In a toy robot's elbow a flat link joins the forearm to the upper arm, and a control rod steers it. I need that link.

Datum is the elbow axis, with v toward the fist and u up. The link turns on a 4.4 mm post at the datum, through 89°, in a slot 3.2 mm wide between the halves of a barrel 22.6 mm across. Its edge is seen there from outside, so it should fill the barrel's outline. The rod's peg, 4 mm in diameter, enters at u = −4.67, v = −4.67. The forearm's shells close over the link from v = 12 on. They have a 5 mm boss at v = 18 and a 3 mm peg at v = 26.5, and must be held without play that a child would notice.

The toy standard's twist of 0.34 N m on the forearm puts 73 N on the rod's peg. 120,000 a year.

Because its edge shows, the link is moulded in the same white ABS as the arm. It is a flat plate, 2.8 mm thick, so it has 0.2 mm on each side in its slot. One piece serves both arms.

Round the axis it is a disc of 11.1 mm radius, just inside the barrel's outline, so the slot looks filled at every angle. The disc also leaves plenty of material round the rod's hole: 2.2 mm to the pivot hole and 2.4 mm to the rim. With 73 N the pressure in that 4.15 mm hole is 73 / (4.15 × 2.8) = 6 MPa.

A tail, 11.2 mm wide, reaches into the forearm and narrows toward its end. Boss and peg are 8.5 mm apart, so they share the 0.34 N m as a pair of 40 N forces. Round holes of 5.25 and 3.18 mm would be too loose: over 8.5 mm the forearm could rock 1.4° each way, or 0.7 mm at the fist, 50 mm from the elbow, and a child would notice that. So the boss's hole is 5.1 mm, and the peg has a slot 3.05 mm wide and 3.3 mm long, along v, whose length takes up any error in the 8.5 mm. That leaves 0.5° each way, or 0.2 mm at the fist. The pivot hole, 4.6 mm, has 0.2 mm of play on its post, to turn freely.

The model, in build123d:

```python
"""Elbow link. Its rim shows as the narrow strip in the elbow. The forearm lies along +y."""

import math
from build123d import *

ELBOW_ARM = 6.6  # from the elbow axis to the rod's peg
ELBOW_ARM_ANGLE = -45  # back and down
RUN = 0.1  # radial play of a moulded pivot
BOSS_D = 5
BARREL_R = 11.3
ELBOW_POST_D, LINK_T, LINK_HALF, PEG_D = 4.4, 2.8, 5.6, 3
ROD_PEG_D = 4
FOREARM_SCREWS = [(0, 18), (0, 40.5)]
LINK_PEG = (0, 26.5)


def polar(radius, angle, about=(0, 0)):
    return about[0] + radius * math.cos(math.radians(angle)), about[1] + radius * math.sin(math.radians(angle))


def flipped(points, side=-1):
    return [(side * p[0], *p[1:]) for p in points]


def both(points):
    """A whole outline from its right half."""
    return [*points, *flipped([p for p in reversed(points) if p[0]])]


def moved_in(points, *steps):
    """An outline moved inward by each of the steps, as corners (place, radius). Sides that would vanish are left out."""
    points = [(Vector(*p[:2]), p[2] if len(p) > 2 else 0) for p in points]
    if sum(a.cross(b).Z for (a, _), (b, _) in zip(points, points[1:] + points[:1])) < 0:
        points.reverse()
    sides = [(a, (b - a).normalized(), r) for (a, r), (b, _) in zip(points, points[1:] + points[:1])]

    def corner(before, after, by):
        (p, d, _), (q, e, r) = before, after
        p, q, turn = p + Vector(-d.Y, d.X) * by, q + Vector(-e.Y, e.X) * by, d.cross(e).Z
        return p + d * ((q - p).cross(e).Z / turn), max(r - math.copysign(1, turn) * by, 0.3) if r else 0

    while True:
        rings = [[corner(sides[k - 1], side, by) for k, side in enumerate(sides)] for by in steps]
        lengths = [min((ring[(k + 1) % len(sides)][0] - ring[k][0]).dot(side[1]) for ring in rings) for k, side in enumerate(sides)]
        if min(lengths) > 0.05:
            return rings
        del sides[lengths.index(min(lengths))]


def rounded(corners):
    """The closed wire through corners (place, radius)."""
    arcs = []
    for k, (p, radius) in enumerate(corners):
        (a, ra), (b, rb) = corners[k - 1], corners[(k + 1) % len(corners)]
        d, e = (a - p).normalized(), (b - p).normalized()
        half = math.radians(d.get_angle(e)) / 2
        leg = min(radius / math.tan(half), (a - p).length * (0.49 if ra else 0.9), (b - p).length * (0.49 if rb else 0.9))
        arcs.append((p + d * leg, p + (d + e).normalized() * (leg * (1 - math.sin(half)) / math.cos(half)), p + e * leg) if radius else (p,))
    edges = []
    for before, arc in zip(arcs[-1:] + arcs, arcs):
        edges += [Edge.make_line(before[-1], arc[0]), *([Edge.make_three_point_arc(*arc)] if arc[1:] else [])]
    return Wire(edges)


def profile(points, wall=0):
    return Face(rounded(moved_in(points, wall)[0]))


with BuildPart() as link:
    with BuildSketch():
        Circle(BARREL_R - 0.2)
        add(profile(both([(LINK_HALF, 0), (LINK_HALF, FOREARM_SCREWS[0][1] + 3), (3.2, LINK_PEG[1] + 3.4, 2)])))
        for at, d in (((0, 0), ELBOW_POST_D + 2 * RUN), (polar(ELBOW_ARM, 270 + ELBOW_ARM_ANGLE), ROD_PEG_D + 0.15), (FOREARM_SCREWS[0], BOSS_D + 0.1)):
            with Locations(at):
                Circle(d / 2, mode=Mode.SUBTRACT)
        with Locations(LINK_PEG):  # close across the arm, free along it
            SlotCenterToCenter(0.25, PEG_D + 0.05, rotation=90, mode=Mode.SUBTRACT)
    extrude(amount=LINK_T / 2, both=True)

result = link.part
```
